- Rear end of a servo motor: it houses the winding head, rear bearing, encoder seat and two sockets.
- Datum: the face on the stator, z = 0, with z rearward and y up.
- Stator: 96 square, 120 over cut corners; two 4 mm dowels stand out 5 mm at (44, 33) and (-44, -33), and their distance scatters.
- Four M5 tie screws on a 102 mm circle, heads at z = 58, on serrated washers 9 across and 0.6 thick.
- Bearing 15 x 35 x 11 from z = 49, sliding, with a 2 mm spring behind it.
- Encoder: expands in a 65 mm bore, z = 67 to 81. Its lead runs from a socket out through the back wall, which its plug of 12.5 x 4 x 5.5 must pass.
- Encoder cover: face at z = 66, four M4 at 79 x 36.
- Sockets on top, at z = 52.5 and 24 to each side: feet 25 square, M3 screws 19.8 apart, leads through 14 mm.
- Rating plate on top, 26.5 x 72: two 2 mm drive rivets, at z = 14.5 and 33 to each side.
- Winding and plugs reach z = 32.
- IP65, earthed. 3,000 a year.

This is a deep box with bosses on every side, so it is die cast in A380 and machined at its seats, joint faces and holes. The walls grow from 3.3 at the mouth to about 4 at the back through draft. The top stays level for the sockets, which needs a slide there.

Under the sockets the top thickens to 7, so their M3 holes can end blind and let no water in. The back wall is 4 thick and carries the bearing hub inside and the encoder's ring outside.

The bearing seat is 35.02, loose enough to slide as the shaft warms, and an O-ring groove stops the outer ring from creeping. One dowel has a round 4.02 hole. The other has a slot 0.6 longer than wide, which takes up the scatter and still sets the angle.

Spot faces under the tie screws and the earth screw are masked from the paint, so they stay bare for contact.

The part in CadQuery (millimetres):

```python
"""Rear shield."""

import math
import cadquery as cq

FRAME, FRAME_CORNERS = 96, 120  # over the flats, over the cut corners
REAR_L = 66
SLIDE = 0.02
STOCK, GATE_STOCK = 0.5, 0.8
DRAFT_OUT, DRAFT_IN, DRAFT_BOSS, DRAFT_PIN = 0.6, 1.3, 2, 4  # degrees
CREEP_GROOVE_W = 2
WALL = 4
RIB_T = 3
TIE_PCD = 102
TIE_HOLE_D = 5.5
DOWEL_D = 4
DOWEL_DEPTH = 7
DOWEL_BOSS_D = 7
DOWEL_AT = [(44, 33), (-44, -33)]
DOWEL_TRAVEL = 0.6  # the shield takes the first dowel in a round hole, and the second in a slot so much longer than wide
DOWEL_ANGLE = math.degrees(math.atan2(DOWEL_AT[0][1], DOWEL_AT[0][0]))  # of the line through both dowels
LEAD_PIN_D = 2.6
REAR_BEARING, REAR_BEARING_Z = (15, 35, 11), 49  # 6202; z in the rear shield
REAR_FLOOR = REAR_L - WALL
REAR_HUB_D, REAR_HUB_START, REAR_LIP_D = 43, 48, 26
REAR_SEAT_D = REAR_BEARING[1] + SLIDE  # the bearing floats as the shaft warms
REAR_SEAT = [(REAR_SEAT_D + 1, REAR_HUB_START), (REAR_SEAT_D, REAR_HUB_START + 0.5), (REAR_SEAT_D, REAR_FLOOR)]
REAR_CREEP_GROOVE = (REAR_BEARING[1] + 2.5, REAR_BEARING_Z + (REAR_BEARING[2] - CREEP_GROOVE_W) / 2, CREEP_GROOVE_W)
ENCODER_SEAT_D, ENCODER_RING_D, ENCODER_RING_L = 65, 72, 16
ENCODER_SEAT = [(ENCODER_SEAT_D, REAR_L + 1), (ENCODER_SEAT_D, REAR_L + ENCODER_RING_L - 0.5), (ENCODER_SEAT_D + 1, REAR_L + ENCODER_RING_L)]
TIE_SEAT, TIE_WELL_D, TIE_BOSS_D, BOSS_D, BOSS_START = 58, 9.5, 15, 7.5, 53
TIE_WASHER = (5.3, 9, 0.6)  # serrated, on a bare spot face
PAD_START, PAD_T, EARTH_AT, EARTH_Z, EARTH_THREAD = 36, 7, (-31, 0), 52, 8
LEAD_AT, LEAD_HOLE_D = (22.5, 35), 8  # the encoder's plug passes it end first
PAD_CORING = [(-29.5, 42), (29.5, 42)]  # blind holes that thin the pad's corners
SOCKET_Z, SOCKET_Y, SOCKET_HOLE_D, SOCKET_PITCH = 52.5, 24, 14, 19.8
SOCKET_THREAD, SOCKET_DRILL, RIVET_L, RIVET_BOSS_D = 4.3, 5.1, 4, 8  # blind, so that no water passes
PLATE_Z = 14.5
RIVET_Y = 33
RIVET_D = 2
COVER_PITCH = (79, 36)
COVER_THREAD = 9


def slope(degrees):
    return math.tan(math.radians(degrees))


def polar(radius, degrees):
    return radius * math.cos(math.radians(degrees)), radius * math.sin(math.radians(degrees))


def four(pitch_circle, first=45):
    return [polar(pitch_circle / 2, first + 90 * k) for k in range(4)]


def corners(width, height):
    return [(a * width / 2, b * height / 2) for a, b in ((1, 1), (-1, 1), (-1, -1), (1, -1))]


def turned(outside, bore=None):
    """A round piece from the diameters of its half section; without a bore it is closed along the axis."""
    bore = bore or [(0, outside[0][1]), (0, outside[-1][1])]
    points = [(d / 2, z) for d, z in [*outside, *bore[::-1]]]
    return cq.Workplane("XZ").polyline(points).close().revolve(360, (0, 0, 0), (0, 1, 0))


def band(inner, outer, z, width):
    """A plain ring or groove."""
    return turned([(outer, z), (outer, z + width)], [(inner, z), (inner, z + width)])


def post(d, z0, z1, draft):
    """A drafted boss or core pin: d across at z0, and wider toward z1."""
    length = abs(z1 - z0)
    cone = cq.Solid.makeCone(
        d / 2, d / 2 + length * slope(draft), length,
        cq.Vector(0, 0, z0), cq.Vector(0, 0, math.copysign(1, z1 - z0)),
    )
    return cq.Workplane(obj=cone)


def lofted(lower, upper, z0, z1):
    """A straight-sided piece between two outlines."""
    raised = upper.moved(cq.Location(cq.Vector(0, 0, z1 - z0)))
    return cq.Workplane("XY", origin=(0, 0, z0)).placeSketch(lower, raised).loft(ruled=True)


def at(points, tool, plane="XY"):
    """The tool at each of the points on a plane."""
    return cq.Workplane(plane).pushPoints(points).eachpoint(lambda spot: tool.val().moved(spot), True)


def drilled(d, depth, point=140):
    """A blind hole from z = 0 downward, with the drill's point."""
    return turned([(d, -depth), (d, 0)], [(0, -depth - d / 2 / slope(point / 2)), (0, 0)])


COARSE = {3: 0.5, 4: 0.7, 5: 0.8, 6: 1, 8: 1.25}
TAP_DRILL = {3: 2.5, 4: 3.3, 5: 4.2, 6: 5, 8: 6.8}


def drill_depth(size, thread):
    return thread + 3 * COARSE[size]


def tapped(size, thread, depth=None):
    """A blind metric thread from z = 0 downward."""
    hole = drilled(TAP_DRILL[size], depth or drill_depth(size, thread))
    return hole.union(cq.Workplane("XY").circle(size / 2).extrude(-thread))


def facing_front(point, z):
    return cq.Plane((*point, z), (1, 0, 0), (0, 0, -1))


def on_top(y):
    """A plane on top of a piece: its x is the piece's x, and its y the piece's -z."""
    return cq.Plane((0, y, 0), (1, 0, 0), (0, 1, 0))


def ribs(length, floor, top):
    """A cross of drafted ribs that stands on z = floor."""
    spread = 2 * (floor - top) * slope(DRAFT_BOSS)
    along, across = [
        lofted(cq.Sketch().rect(w, h), cq.Sketch().rect(w + spread, h + spread), top, floor)
        for w, h in ((length, RIB_T), (RIB_T, length))
    ]
    return along.union(across)


def dowel_slot(width):
    """It points at the other dowel: its flanks clock the shield, and its length takes up the dowels' distance."""
    return (
        cq.Workplane("XY")
        .pushPoints([DOWEL_AT[1]])
        .slot2D(DOWEL_TRAVEL + width, width, DOWEL_ANGLE)
        .extrude(DOWEL_DEPTH)
    )


def rear_outline(z):
    """The top stays level for the sockets and the plate; the seven other faces have draft."""
    inset = z * slope(DRAFT_OUT)
    return (
        cq.Sketch()
        .push([(0, inset / 2)])
        .rect(FRAME - 2 * inset, FRAME - inset)
        .reset()
        .rect(FRAME_CORNERS - 2 * inset, FRAME_CORNERS - 2 * inset, angle=45, mode="i")
        .vertices()
        .fillet(1.5)
        .reset()
    )


def hollow(flats, over_corners, bosses, boss_d, floor):
    """The drafted room in a shell, from its mouth to its floor, round the bosses that run along its wall."""
    outline = (
        cq.Sketch()
        .rect(flats, flats)
        .rect(over_corners, over_corners, angle=45, mode="i")
        .push(bosses)
        .circle(boss_d / 2, mode="s")
        .reset()
        .clean()
        .vertices()
        .fillet(2.8)
        .reset()
    )
    return (
        cq.Workplane("XY", origin=(0, 0, -GATE_STOCK))
        .placeSketch(outline)
        .extrude(floor + GATE_STOCK, taper=DRAFT_IN)
        .faces(">Z")
        .edges()
        .fillet(1)
    )


def rear_room():
    """For the rear winding head and the leads."""
    top, wall = FRAME / 2, WALL - 0.7
    pad = (
        cq.Workplane("YZ")
        .polyline([(top - PAD_T + 0.6, PAD_START), (top, PAD_START), (top, REAR_FLOOR), (top - PAD_T, REAR_FLOOR)])
        .close()
        .extrude(FRAME, both=True)
    )
    rivet_boss = post(RIVET_BOSS_D, PLATE_Z - RIVET_BOSS_D / 2, PAD_START, DRAFT_IN)
    room = (
        hollow(FRAME - 2 * wall, FRAME_CORNERS - 2 * wall, DOWEL_AT, DOWEL_BOSS_D, REAR_FLOOR)
        .cut(pad)
        .cut(at([(side * RIVET_Y, top - 1.7) for side in (-1, 1)], rivet_boss))
        .cut(post(REAR_HUB_D, REAR_HUB_START - STOCK, REAR_FLOOR, 3))
        .cut(ribs(FRAME, REAR_FLOOR, BOSS_START + 1))
        .cut(at([EARTH_AT], post(BOSS_D, EARTH_Z - STOCK, REAR_FLOOR, 3)))
    )
    # The bosses for the tie screws and the cover's screws run out into the walls
    spread = (REAR_FLOOR - BOSS_START) * slope(3)
    tie_boss = lofted(
        *[
            cq.Sketch()
            .rect(2 * (TIE_BOSS_D + s), 2 * (TIE_BOSS_D + s))
            .vertices()
            .fillet(TIE_BOSS_D / 2 + s)
            .reset()
            for s in (0, spread)
        ],
        BOSS_START,
        REAR_FLOOR,
    )
    for x, y in four(TIE_PCD):
        room = room.cut(at([(x + math.copysign(TIE_BOSS_D / 2, x), y + math.copysign(TIE_BOSS_D / 2, y))], tie_boss))
    cover_boss = lofted(
        *[cq.Sketch().slot(2 * BOSS_D, BOSS_D + 2 * s) for s in (0, spread)],
        BOSS_START,
        REAR_FLOOR,
    )
    for x, y in corners(*COVER_PITCH):
        room = room.cut(at([(x + math.copysign(BOSS_D, x), y)], cover_boss))
    return room


SOCKETS_ON_TOP = [(side * SOCKET_Y, -SOCKET_Z) for side in (-1, 1)]
RIVETS_ON_TOP = [(side * RIVET_Y, -PLATE_Z) for side in (-1, 1)]


def rear_shield_casting():
    start, end = -GATE_STOCK, REAR_L + STOCK
    ring_end = REAR_L + ENCODER_RING_L + STOCK
    socket_hole = post(SOCKET_HOLE_D - 0.5, -PAD_T - 0.5, 0, DRAFT_PIN)
    return (
        lofted(rear_outline(start), rear_outline(end), start, end)
        .union(post(ENCODER_RING_D - 0.6, ring_end, end, DRAFT_IN))
        .cut(rear_room())
        .cut(post(REAR_BEARING[1] - 1.7, REAR_FLOOR - STOCK, REAR_HUB_START - STOCK, 2.5))
        .cut(post(ENCODER_SEAT_D - 1.7, REAR_L, ring_end, DRAFT_BOSS))
        .cut(post(REAR_LIP_D, REAR_FLOOR - STOCK, REAR_L, DRAFT_PIN))
        .cut(at(four(TIE_PCD), post(TIE_WELL_D, TIE_SEAT, end, 3)))
        .cut(at(four(TIE_PCD), post(TIE_HOLE_D, TIE_SEAT, BOSS_START, DRAFT_PIN)))
        .cut(at(corners(*COVER_PITCH), post(LEAD_PIN_D, end - 3 * LEAD_PIN_D, end, DRAFT_BOSS)))
        .cut(at(PAD_CORING, post(LEAD_PIN_D, REAR_FLOOR + 0.6, end, DRAFT_PIN)))
        .cut(at([LEAD_AT], post(LEAD_HOLE_D, REAR_FLOOR, end, DRAFT_PIN)))
        .cut(at(SOCKETS_ON_TOP, socket_hole, on_top(FRAME / 2)))
    )


ENCODER_RING = [(ENCODER_RING_D + 0.4, REAR_L), (ENCODER_RING_D + 0.4, REAR_L + ENCODER_RING_L)]

beyond = 2 * FRAME
shield = (
    rear_shield_casting()
    .intersect(turned([(beyond, 0), (beyond, REAR_L), *ENCODER_RING]))
    .cut(band(REAR_LIP_D, REAR_HUB_D + 1, REAR_HUB_START - 1, 1))
    .cut(turned(REAR_SEAT))
    .cut(band(REAR_LIP_D, *REAR_CREEP_GROOVE))
    .cut(turned(ENCODER_SEAT))
    .cut(at([(0, 0)], drilled(DOWEL_D + SLIDE, DOWEL_DEPTH), facing_front(DOWEL_AT[0], 0)))
    .cut(dowel_slot(DOWEL_D + SLIDE))
)

# Bare spot faces under the tie screws and the earth lug
tie_faces = (
    cq.Workplane("XY", origin=(0, 0, TIE_SEAT - TIE_WASHER[2]))
    .pushPoints(four(TIE_PCD))
    .circle(TIE_WELL_D / 2)
    .extrude(TIE_WASHER[2])
)
earth = facing_front(EARTH_AT, EARTH_Z)
shield = (
    shield.cut(tie_faces)
    .cut(cq.Workplane(earth).circle(TIE_WELL_D / 2).extrude(STOCK))
    .cut(at([(0, 0)], tapped(4, EARTH_THREAD), earth))
    .cut(at([(x, y, REAR_L) for x, y in corners(*COVER_PITCH)], tapped(4, COVER_THREAD)))
)

socket_screws = [(x + dx, y + dy) for x, y in SOCKETS_ON_TOP for dx, dy in corners(SOCKET_PITCH, SOCKET_PITCH)]
shield = (
    shield.cut(at(socket_screws, tapped(3, SOCKET_THREAD, SOCKET_DRILL), on_top(FRAME / 2)))
    .cut(at(RIVETS_ON_TOP, drilled(RIVET_D, RIVET_L), on_top(FRAME / 2)))
)

result = shield
```
